Wet gloves open and close this closure on a spray drone's tank at every refill; 200 are needed a year. Measured up from the tank's face, the neck has a 60 x 3 mm male thread from a 60 mm boss at 5 mm to its rim at 20 mm, where a 1.5 mm flat rubber gasket lies and should be squeezed to 1.2 mm. While up to 2 L/min is pumped out, air must get in and no liquid out, through a bought valve that buttons into a 5 mm hole in a 3 mm wall. Farm chemicals wet it inside and out.

At 200 a year a mould does not pay, so I turn the cap from HDPE rod, which resists the chemicals, and mill the grip afterwards.

The inside has a 60 x 3 mm thread with about 10 mm of engagement, more than three turns. Above it a relief lets the threading tool run out. The lower edge stops 0.5 mm above the boss, so the cap seats on the gasket and nowhere else.

The top is 3 mm thick, as the valve requires, with its 5 mm hole in the middle. For the grip the wall is 5.5 mm thick, which makes the cap 71 mm across, and twelve flutes 1.5 mm deep give gloved fingers a hold. They leave at least 3.5 mm of wall, at the thread's relief. The flutes start above a plain 73 mm rim, which stays whole at the mouth.

The model, in CadQuery:

```python
"""Filler cap."""

import cadquery as cq

NECK_D = 60
NECK_H = 20
BOSS_H = 5
GASKET_T = 1.5
CAP_FLOOR = 3
GASKET_SET = 0.8 * GASKET_T  # as the cap squeezes it
GRIP_WALL, FLUTES, FLUTE_R, FLUTE_DEEP, FLUTE_Z = 5.5, 12, 5, 1.5, 11  # of the filler cap
VENT_D = 5  # seat of the one-way vent


def turned(points):
    """Revolves (radius, z) about z."""
    return cq.Workplane("XZ").polyline(points).close().revolve(360, (0, 0), (0, 1))


def screw_cap(thread_d, neck_h, wall, floor, rim):
    """A cap, drawn on its neck: z = 0 is the tank's face."""
    r, out, top, low = thread_d / 2, thread_d / 2 + wall, neck_h + GASKET_SET, BOSS_H + 0.5
    return turned([
        (0, top),
        (r + 0.5, top),
        (r + 0.5, top - 4),
        (r, top - 4),
        (r, low + 1),
        (r + 1, low),
        (out + rim, low),
        (out + rim, low + 4),
        (out, low + 5),
        (out, top + floor - 1.5),
        (out - 1.5, top + floor),
        (0, top + floor),
    ])


top = NECK_H + GASKET_SET + CAP_FLOOR
flutes = (
    cq.Workplane("XY", origin=(0, 0, FLUTE_Z))
    .polarArray(NECK_D / 2 + GRIP_WALL - FLUTE_DEEP + FLUTE_R, 180 / FLUTES, 360, FLUTES)
    .circle(FLUTE_R)
    .extrude(top)
)
cap = (
    screw_cap(NECK_D, NECK_H, GRIP_WALL, CAP_FLOOR, 1)
    .cut(flutes)
    .faces(">Z")
    .workplane(origin=(0, 0, top))
    .hole(VENT_D, CAP_FLOOR)
)

result = cap
```
